Between the two end brackets of a servo motor, this part holds the stator and carries its heat, about 130 W, to the outside air and the brackets. The stator is 115.85 mm across and 65.1 mm long; measured from its middle, the bracket joints lie at 27.3 mm either way, with 120 mm bores that leave 7.3 mm of depth at the front and 5.8 mm at the rear. A step at each bore's mouth, 2.1 mm wide and 1.15 mm deep, holds an O-ring of 1.5 mm cord. Four M5 bolts pass at (59, 36) and its quarter turns, and one 3 mm dowel at (-36, -59) clocks each joint. The brackets are 129 mm across flats, with corners cut back to 42 mm from the centre lines for mounting screws. It must hold 20 N m, keep the brackets true to the stator's bore and seal against coolant; the yearly need is 6,000.

The section is the same from end to end, so I extrude it in 6063 and saw it to length. The die also forms the four 6.2 mm bolt ways, wide enough for their stray of 0.3 mm, and hollows the three spare corners.

The bore is 116 mm, and epoxy fills the 0.15 mm of play around the stator. Cured at 130 °C, the joint tightens as the aluminium cools. The stator stands against a front shoulder 1.5 mm long and 1.2 mm high, which fixes its place along the axis.

Spigots of 119.92 mm reach 6.75 mm into the front bracket and 5.25 mm into the rear one, so a 65.1 mm stator fits a body only 54.6 mm long between its joints. Their walls are just under 2 mm. They are turned after bonding, on a mandrel in the stator's bore, which makes both brackets follow the air gap. Each joint face has a reamed hole that grips its dowel. Further in, the same face closes the bracket's step and presses the O-ring from 1.5 to 1.15 mm, which keeps coolant out.

The model, in CadQuery:

```python
"""Frame. About the stator's middle. The spigots and joints are finished with the stator in, so that they centre the brackets on its bore."""

import math
import cadquery as cq

FLANGE = 130
BODY, RELIEF, RELIEF_FLOOR, BODY_CORNER_R, RELIEF_R = 129, 42, 6.5, 4.5, 3
FRAME_AT = 29
REAR_AT = 83.6
FRAME_L = REAR_AT - FRAME_AT
TIE_X, TIE_Y = 59, 36
TIES = [(TIE_X, TIE_Y), (-TIE_Y, TIE_X), (-TIE_X, -TIE_Y), (TIE_Y, -TIE_X)]
SPIGOT_D = 120
ROOM_R = 56.8
STATOR_STOP_L = 1.5  # the front spigot is longer by the shoulder that the stator stands on
DOWEL = (-TIE_Y, -TIE_X)
DOWEL_D = 3
DOWEL_DEPTH = 5
DOWEL_TIGHT = 0.02
TIE_WAY_D = 6.2  # the tie bolts' ways through the frame are extruded, and stray by 0.3
SPARE_CORNERS = [(TIE_Y, TIE_X), (-TIE_X, TIE_Y), (TIE_X, -TIE_Y)]  # hollow in the frame
LEAD_IN = 0.5
SPIGOT_PLAY = 0.08
DRILL_POINT = 140
SHEET, SHEETS = 0.35, 186
STACK = SHEET * SHEETS
SPIGOT_L = (STACK - FRAME_L) / 2
STATOR_D = 116


def revolved(points):
    """Half a section, as (radius, z), revolved about Z."""
    return cq.Workplane("XZ").polyline(points).close().revolve(360, (0, 0, 0), (0, 1, 0))


def blind_hole(diameter, depth, drill, drill_depth, mouth=0.3):
    """A tapped or reamed hole along +Z, with its countersink and the drill's point."""
    point = drill / 2 / math.tan(math.radians(DRILL_POINT / 2))
    return revolved([(0, 0), (diameter / 2 + mouth, 0), (diameter / 2, mouth), (diameter / 2, depth), (drill / 2, depth), (drill / 2, drill_depth), (0, drill_depth + point)])


def dowel_hole():
    """Reamed tight; the dowel stands on the end of the reamed length."""
    return blind_hole(DOWEL_D - DOWEL_TIGHT, DOWEL_DEPTH, DOWEL_D - 0.2, DOWEL_DEPTH + 1)


def seat(face, way, diameter, depth):
    """Half the section of a bore with a lead-in."""
    r = diameter / 2
    return [(0, face), (r + LEAD_IN, face), (r, face + way * LEAD_IN), (r, face + way * depth), (0, face + way * depth)]


def spigot(face, way, diameter, length):
    """Half the section of what is turned away round a spigot that stands on face."""
    r, end = diameter / 2, face + way * length
    return [(FLANGE, face), (r, face), (r, end - way * LEAD_IN), (r - LEAD_IN, end), (FLANGE, end)]


def body_corners():
    """The body's outline: a square whose corners are relieved for the mounting bolts."""
    half, wall = BODY / 2, RELIEF
    floor = wall + RELIEF_FLOOR
    corner = [(half, wall), (floor, wall), (wall, floor), (wall, half)]
    return (
        corner
        + [(-y, x) for x, y in corner]
        + [(-x, -y) for x, y in corner]
        + [(y, -x) for x, y in corner]
    )


def from_axis(edge):
    """An upright edge's distance from Z."""
    return math.hypot(edge.Center().x, edge.Center().y)


FRAME_SPIGOTS = {1: SPIGOT_L, -1: SPIGOT_L + STATOR_STOP_L}  # their lengths, rear and front
RELIEF_REACH = 70  # the reliefs' inner corners lie within this radius, the body's outer corners beyond it

frame = (
    cq.Workplane("XY", origin=(0, 0, -STACK / 2 - STATOR_STOP_L))
    .polyline(body_corners())
    .close()
    .extrude(STATOR_STOP_L + STACK)
    .edges("|Z")
    .filter(lambda e: from_axis(e) < RELIEF_REACH)
    .fillet(RELIEF_R)
    .edges("|Z")
    .filter(lambda e: from_axis(e) > RELIEF_REACH)
    .fillet(BODY_CORNER_R)
    .faces(">Z")
    .workplane(origin=(0, 0, 0))
    .hole(2 * ROOM_R)
    .pushPoints(TIES + SPARE_CORNERS)
    .hole(TIE_WAY_D)
)

frame = frame.cut(revolved(seat(STACK / 2, -1, STATOR_D, STACK)))
for way, length in FRAME_SPIGOTS.items():
    frame = frame.cut(revolved(spigot(way * FRAME_L / 2, way, SPIGOT_D - SPIGOT_PLAY, length)))

front_dowel = dowel_hole().translate((*DOWEL, -FRAME_L / 2))
frame = frame.cut(front_dowel).cut(front_dowel.mirror("XY"))

result = frame
```
